Printed cover that gives a small drawing robot its face. Datum: the floor, amid the four legs, face toward -y (mm).

- Base plate: z 72 to 82, y -55 to 50, 78 wide at the bottom, sides leaning in 2°.
- Fixing: hook-and-loop on the plate's sides, 1 mm thick closed, z 77.5 to 82, y -44 to 22.
- Battery box to hide: x -31.5 to 35.5, y -38 to -19.5, up to z 118.
- Switch knob: end at x 38.2, y -33, z 105.5; 3.4 wide, 4 high, slides 3 vertically. It must be reachable.
- Keep clear: a post 12 across at (22, 22) up to z 162; a spinning wheel of radius 33 at (27.5, 52), z 171 to 176.
- Height limit 230.
- Under 10 g; packs flat; a child puts it together; peels off for new cells.
- 20,000 a year.

A cover that must pack flat, carry print and weigh under 10 g points to card. It is 0.4 mm thick, about 7 g, printed as a sheet and then cut and creased on a steel-rule die.

One net makes the whole shell. Three triangles, a face and two cheeks, fold along the hips to a tip 206 mm up, and a wall hangs under each. Two corner tabs on the front wall are glued behind the side walls, which locks the shape. The back stays open, so the wheel turns free and the cover slides on from the front.

The side walls lean 2° like the plate, so the hook-and-loop strips meet flat. A window of 11 x 12 mm leaves a finger 2.5 mm or more round the knob's travel.

Creases that meet in a point tear the card, so they stop 0.8 mm short of each other, and 1.6 mm short at the tip. The fold under the face is a soft 8 mm bend.

The model, in build123d:

```python
"""Shell. One net of card: three triangles folded along the hips, a wall under each, and two tabs glued behind the flanks."""

import math
from collections import namedtuple
from build123d import *

PLATE_W = 78
PLATE_Z = 72  # underside over the floor
RIM_DRAFT = 2
STRIP_T = 0.5
CARD_T, CREASE_R, BROW_R, GLUE = 0.4, 0.4, 8, 0.05
TIP, SHOULDER, CHIN = (-21.5, 207.5), (-43, 135.5), (-57.3, 74.2)
REAR_SHOULDER, WAIST, FLARE, HEEL = (24.5, 139), (25, 91.5), (28.5, 87), (30, 76.5)
CHEEK_BULGE = 5
WINDOW_Y, WINDOW_Z, WINDOW_W, WINDOW_H = -33, 105.5, 11, 12
TAB_W, TAB_DROP, TAB_SLOPE, TAB_PEEK = 5.5, 18, 9, 1.6
CREASE_RELIEF, TIP_RELIEF = 0.8, 1.6  # creases stop short of each other


def lean(height, degrees):
    return height * math.tan(math.radians(degrees))


Crease = namedtuple("Crease", "axis angle radius first second")  # first, second: the lines where it leaves its two panels


def crease(a, b, first, second, radius, short_a, short_b):
    """The fold between two panels with these outward normals, which meet along a to b."""
    along = (b - a).normalized()
    sunk = (first + second) * (radius / (1 + first.dot(second)))
    ends = (a + along * short_a - sunk, b - along * short_b - sunk)
    return Crease(Axis(ends[0], first.cross(second)), first.get_angle(second), radius, [p + first * radius for p in ends], [p + second * radius for p in ends])


def on_flank(y, z, inward=0):
    """A point of the right flank, which leans like the plate's rim."""
    return Vector(PLATE_W / 2 + 2 * STRIP_T - inward - lean(z - PLATE_Z, RIM_DRAFT), y, z)


def shell_panels():
    """The shell's right half: each panel as its face on the inner skin, its outward normal, the panel it hangs on and the crease between."""
    tip, shoulder, rear, chin = Vector(0, *TIP), on_flank(*SHOULDER), on_flank(*REAR_SHOULDER), on_flank(*CHIN)
    middle = lambda p: Vector(0, p.Y, p.Z)
    face_out = Vector(1, 0, 0).cross(tip - shoulder).normalized()
    chest_out = Vector(1, 0, 0).cross(shoulder - chin).normalized()
    cheek_out = (rear - shoulder).cross(tip - shoulder).normalized()
    flank_out = Vector(1, 0, lean(1, RIM_DRAFT)).normalized()
    down = (chin - shoulder).normalized()
    inside = Vector(-CARD_T - GLUE, 0, 0)
    hip = crease(tip, shoulder, face_out, cheek_out, CREASE_R, TIP_RELIEF, CREASE_RELIEF)
    brow = crease(middle(shoulder), shoulder, face_out, chest_out, BROW_R, 0, CREASE_RELIEF)
    eave = crease(shoulder, rear, cheek_out, flank_out, CREASE_R, CREASE_RELIEF, 0)
    corner = crease(shoulder + inside, chin + inside, chest_out, flank_out, CREASE_R, TAB_DROP, 0)
    back, clear = Vector(0, 1, 0), Vector(0, GLUE, 0)
    bulge = (hip.second[0] + eave.first[1]) / 2 + (tip - rear).cross(cheek_out).normalized() * CHEEK_BULGE
    below = shoulder + down * CREASE_RELIEF
    notch = shoulder + down * (TAB_DROP - 2 * CREASE_RELIEF)

    def panel(*corners):
        return Face(Wire.make_polygon(corners))

    cheek = Face(Wire([*Wire.make_polygon([*hip.second, *eave.first], close=False).edges(), Edge.make_three_point_arc(eave.first[1], bulge, hip.second[0])]))
    return {
        "face": (panel(middle(hip.first[0]), *hip.first, *brow.first[::-1]), face_out, None, None),
        "cheek": (cheek, cheek_out, "face", hip),
        "chest": (panel(*brow.second, below, notch, *corner.first, middle(corner.first[1])), chest_out, "face", brow),
        "flank": (panel(*eave.second, *[on_flank(*p) for p in (WAIST, FLARE, HEEL)], chin + clear, below + clear), flank_out, "cheek", eave),
        "tab": (panel(*corner.second, corner.second[1] + back * TAB_W + down * TAB_PEEK, corner.second[0] + back * TAB_W + down * TAB_SLOPE), flank_out, "chest", corner),
    }


def shell_window():
    return Face(Wire.make_polygon([on_flank(WINDOW_Y + i * WINDOW_W / 2, WINDOW_Z + j * WINDOW_H / 2) for i, j in ((-1, -1), (1, -1), (1, 1), (-1, 1))]))


panels = shell_panels()
with BuildPart() as shell:
    for face, out, parent, fold in panels.values():
        extrude(face, CARD_T, dir=out)
        if fold:
            a, b = fold.first
            skin = panels[parent][1] * CARD_T
            revolve(Face(Wire.make_polygon([a, b, b + skin, a + skin])), fold.axis, fold.angle)
    mirror(about=Plane.YZ)
    extrude(Pos(-CARD_T, 0, 0) * shell_window(), 3 * CARD_T, dir=(1, 0, 0), mode=Mode.SUBTRACT)

result = shell.part
```
